A robot's wrist swings on a hollow steel trunnion. We need the ring at its outer end, which does three jobs: it clamps the swing bearing's inner ring, keeps a shaft bearing in, and seals grease in round a spinning shaft. Heights are from the trunnion's end face.

The swing bearing is 50 × 65 × 7; the trunnion's 50.01 mm journal stands 2 mm proud of it, and the inner ring is about 54.8 mm across. The shaft bearing, 22 across, lies 0.1 below the end face. The shaft is 10 mm and runs at up to 4,700 rpm, with a 10 × 19 × 7 lip seal. Four M3 screws on a 42 circle pass through this ring and the trunnion, with 3 mm of their grip for this ring. A pulley begins at 11, and a fixed wall surrounds everything at radius 28. One per robot, 300 a year.

All its working surfaces are round and share one axis, so it is turned from steel bar. The recess and the seal's seat are cut in one set-up, which centres the seal on the shaft.

A rim reaches 2 mm down round the proud journal, with 0.04 mm of play, and presses on the bearing's inner ring. That ring may be up to 0.12 mm narrower than 7. With a recess only as deep as the journal stands proud, 2 mm, the disc would then land on the trunnion, and the rim would stop up to 0.12 mm short of the ring. So the recess is 2.3 mm deep, which leaves 2.7 mm of disc. Over the shaft bearing that leaves at least 0.1 + 0.3 − 0.12 = 0.28 mm. A 16 × 22 × 0.2 shim there takes up most of it, and with 0.08 mm to spare can't hold the rim off its ring. The disc rests on its rim alone, so the screws are tightened to only 0.8 N m, which is about 0.8 / (0.2 × 0.003) = 1,330 N each. That bends the disc's middle down by some 0.05 mm; the full torque of a class 12.9 screw, about 2 N m, would use up the 0.08 and load the shaft bearing. A bead of sealant between disc and trunnion, inside the screws, keeps the grease in. The rim is 54 mm across: it stays on that ring without touching the balls or the outer ring, and clears the wall by 1 mm.

The disc is 2.7 mm thick under the M3 heads, and its top lies at 3, as their grip needs. Its middle opening is 19 mm, smaller than the shaft bearing, so the disc keeps that bearing in. A hub 26 mm across rises to 9.5 and holds the seal; a lip with a 12 mm hole stops the seal from walking out and clears the shaft by 1 mm. The pulley is still 1.5 mm away.

The model, in build123d:

```python
"""Bearing retainer."""

import math
from typing import NamedTuple
from build123d import *

class Bolts(NamedTuple):
    """Socket screws on a joint face: the heads bear at grip above it, the threads lie below it."""
    d: float
    length: float
    grip: float
    points: tuple

    @property
    def thread_depth(self):
        return math.ceil(self.length - self.grip + 2 * PITCH[self.d])

    @property
    def drill_depth(self):
        return self.thread_depth + 2 * PITCH[self.d]


def polar(r, angle):
    return r * math.cos(math.radians(angle)), r * math.sin(math.radians(angle))


def ring(d, count, start=0):
    return tuple(polar(d / 2, start + 360 * k / count) for k in range(count))


PITCH = {3: 0.5, 4: 0.7, 5: 0.8, 6: 1, 8: 1.25, 10: 1.5, 12: 1.75}
CLEARANCE = {3: 3.4, 4: 4.5, 5: 5.5, 6: 6.6, 8: 9, 10: 11, 12: 13.5}
COUNTERBORE = {3: 6.5, 4: 8, 5: 10, 6: 11, 8: 14, 10: 18}
TRUNNION_BOLTS = Bolts(3, 30, 21, ring(42, 4))
RETAINER_T, CROSS_SEAL = 3, (10, 19, 7)
RETAINER_OUT = [(27, -2, 0.3), (27, RETAINER_T, 0.5), (13, RETAINER_T), (13, 9.5, 0.5)]
# The recess is 0.3 deeper than the journal stands proud, so that the rim lands on the bearing before the disc meets the trunnion
RETAINER_IN = [(25.025, -2, 0.3), (25.025, 0.3), (CROSS_SEAL[1] / 2, 0.3, 0.5), (CROSS_SEAL[1] / 2, 8), (6, 8), (6, 9.5, 0.3)]
CUT = Mode.SUBTRACT


def outline(corners):
    """A face through corners (u, v, radius)."""
    marks = []
    for k, (u, v, r) in enumerate(corners):
        here = Vector(u, v)
        back, ahead = ((Vector(*corners[j % len(corners)][:2]) - here).normalized() for j in (k - 1, k + 1))
        half = math.radians(back.get_angle(ahead)) / 2
        marks.append([here + back * (r / math.tan(half)), here + (back + ahead).normalized() * (r / math.sin(half) - r), here + ahead * (r / math.tan(half))] if r else [here])
    for k in range(len(marks) - 1, -1, -1):  # two corners that meet are one arc
        if len(marks[k]) == len(marks[k - 1]) == 3 and (marks[k][0] - marks[k - 1][2]).length < 1e-6:
            marks[k - 1] = [marks[k - 1][0], marks[k][0], marks[k][2]]
            del marks[k]
    edges = []
    for this, following in zip(marks, marks[1:] + marks[:1]):
        if len(this) == 3:
            edges.append(Edge.make_three_point_arc(*this))
        if (following[0] - this[-1]).length > 1e-6:
            edges.append(Edge.make_line(this[-1], following[0]))
    face = Face(Wire(edges))
    return face if face.normal_at().Z > 0 else outline(corners[::-1])


def chamfered(outer, inner=None):
    """A turned piece's outer and inner line as points (r, z), both from its lower end up, with their chamfers."""
    inner = inner or [(0, outer[0][1])]
    if inner[-1][1] != outer[-1][1]:
        inner = [*inner, (0, outer[-1][1])]
    loop, lines = [*outer, *inner[::-1]], ([], [])
    for k, (r, z, *c) in enumerate(loop):
        ways = [(Vector(*loop[j % len(loop)][:2]) - Vector(r, z)).normalized() for j in (k - 1, k + 1)]
        lines[k >= len(outer)].extend([(r + c[0] * w.X, z + c[0] * w.Y) for w in ways] if c else [(r, z)])
    return lines[0], lines[1][::-1]


def spun(corners, plane=Plane.XY, mode=Mode.ADD):
    """Revolves corners (r, z, radius) about a plane's z."""
    return revolve(plane.location * Plane.XZ.location * outline(corners), Axis(plane.origin, plane.z_dir), mode=mode)


def turned(outer, inner=None, plane=Plane.XY, mode=Mode.ADD):
    outer, inner = chamfered(outer, inner)
    return spun([(r, z, 0) for r, z in outer + inner[::-1]], plane, mode)


def drilled(plane, points, d, depth):
    with Locations(plane), Locations(*points):
        Cylinder(d / 2, depth, align=(Align.CENTER, Align.CENTER, Align.MAX), mode=CUT)


def cleared(plane, bolts, sunk=0):
    """The clearance holes of a screw pattern, with counterbores of that depth."""
    drilled(plane.offset(bolts.grip), bolts.points, CLEARANCE[bolts.d], bolts.grip)
    if sunk:
        drilled(plane.offset(bolts.grip + sunk), bolts.points, COUNTERBORE[bolts.d], sunk)


with BuildPart() as piece:
    turned(RETAINER_OUT, RETAINER_IN)
    cleared(Plane.XY, TRUNNION_BOLTS)

result = piece.part
```
